Please design the sleeve that locates a motor in a gearbox and holds its front bearing and shaft seal. Zero is the mounting face, and rearward is positive.

The gearbox bore takes a 48 mm pilot with play, and the sleeve may enter it by 22 mm. An O-ring of 51 × 2 mm must seal against the gearbox face. The aluminium shield has a 54 mm bore up to 14 mm, then 58 mm up to 20 mm, with a snap ring whose front face is at 17 mm.

Inside go a 6005 C3 bearing (47 × 12 mm) from 4 to 16 mm, with a 1.75 mm bore circlip behind it, and a 40 × 7 mm seal from −7.5 to −0.5 mm. A shaft circlip, 34.2 mm across when spread, is fitted from the front before the seal.

The bearing carries 890 N sideways and up to 240 N of thrust, which reverses. The shield gets 80 K warmer than at assembly. Oil stands in front. Quantity: 2,000 a year.

Aluminium round a 47 mm bearing would loosen as it warms, so the sleeve is steel. Every surface is round, which makes it a turned part in free-cutting steel, zinc plated.

The 48 mm pilot reaches 19.5 mm forward. Behind it the outside steps to 54.06 mm, a press fit in the shield. That step starts 1.5 mm behind the mounting face and forms the O-ring's groove, so the 2 mm cord is squeezed by a quarter.

A head 57.5 mm across, from 14 to 17 mm, bears on the shield's step one way and on the snap ring the other.

Pressing in closes the bearing seat by about 0.03 mm, so it is bored to 47.03 mm. Over the 80 K the aluminium gives up about 0.04 of the 0.06 mm press, and the seat opens again by about 0.02 mm: steel halves the loosening, but doesn't end it. The bearing's outer ring must therefore be bonded in with retaining compound, which also keeps the reversing thrust from working it to and fro in the circlip's 0.1 mm of play. The bearing rests on a shoulder at 4 mm, and a 49.5 mm groove takes its circlip. The seal's stop is opened to 36 mm, so the spread shaft circlip passes. A chamfer 2 mm long leads the seal in.

The model, in OpenSCAD:

```openscad
/* Collar. The motor's pilot. It is also the steel sleeve that carries seal and front bearing in the aluminium shield.

The seat is bored oversize, and the collar's own fit closes it to 47 J6. Only the k5 journal then takes from the bearing's
13 to 28 microns of clearance, about 10. The collar's head and a snap ring take the pinion's thrust both ways. */

$fn = 96;

COLLAR_D = 48;
COLLAR_L = 19.5;
EDGE = 0.3;  // broken edges
LEAD_IN = 0.5;  // chamfers on seats
SLEEVE_D = 54;
SLEEVE_FIT = 0.06;
SLEEVE_HEAD_D = 57.5;
SLEEVE_HEAD_AT = 14;
SLEEVE_TAIL_D = 53;
SLEEVE_END_AT = 20;
SLEEVE_CLOSES = 0.03;  // pressing the collar in takes this off the bearing's seat
RING_AT = 17;
ORING_GROOVE = 1.5;
FRONT_OD = 47;
FRONT_W = 12;
FRONT_AT = 4;
SEAL_D = 40;
SEAL_W = 7;
SEAL_AT = -7.5;
SEAL_STOP_D = 36;
RELIEF_D = 42;
RELIEF_AT = 2;
BORE_CLIP_T = 1.75;
BORE_CLIP_D = 49.5;
CLIP_PLAY = 0.1;

// The face to revolve about z, from its corners as [diameter, z].
module half_section(outline) {
    polygon([for (corner = outline) [corner[0] / 2, corner[1]]]);
}

COLLAR_OUTSIDE = [
    [COLLAR_D - 2, -COLLAR_L],
    [COLLAR_D, 1 - COLLAR_L],
    [COLLAR_D, ORING_GROOVE],
    [SLEEVE_D + SLEEVE_FIT - 2 * EDGE, ORING_GROOVE],
    [SLEEVE_D + SLEEVE_FIT, ORING_GROOVE + EDGE],
    [SLEEVE_D + SLEEVE_FIT, SLEEVE_HEAD_AT]
];
COLLAR_HEAD = [
    [SLEEVE_HEAD_D, SLEEVE_HEAD_AT],
    [SLEEVE_HEAD_D, RING_AT],
    [SLEEVE_TAIL_D, RING_AT],
    [SLEEVE_TAIL_D, SLEEVE_END_AT - EDGE],
    [SLEEVE_TAIL_D - 2 * EDGE, SLEEVE_END_AT]
];
COLLAR_SEAL_BORE = [
    [SEAL_STOP_D, SEAL_AT + SEAL_W],
    [SEAL_D, SEAL_AT + SEAL_W],
    [SEAL_D, 2 - COLLAR_L],
    [SEAL_D + 2, -COLLAR_L]
];
FRONT_SEAT_D = FRONT_OD + SLEEVE_CLOSES;
COLLAR_BEARING_BORE = [
    [FRONT_SEAT_D + 2 * LEAD_IN, SLEEVE_END_AT],
    [FRONT_SEAT_D, SLEEVE_END_AT - LEAD_IN],
    [FRONT_SEAT_D, FRONT_AT],
    [RELIEF_D, FRONT_AT],
    [RELIEF_D, RELIEF_AT],
    [SEAL_STOP_D, RELIEF_AT]
];

module collar() {
    difference() {
        rotate_extrude()
            half_section(concat(COLLAR_OUTSIDE, COLLAR_HEAD, COLLAR_BEARING_BORE, COLLAR_SEAL_BORE));
        translate([0, 0, FRONT_AT + FRONT_W])
            cylinder(d = BORE_CLIP_D, h = BORE_CLIP_T + CLIP_PLAY);
    }
}

collar();
```
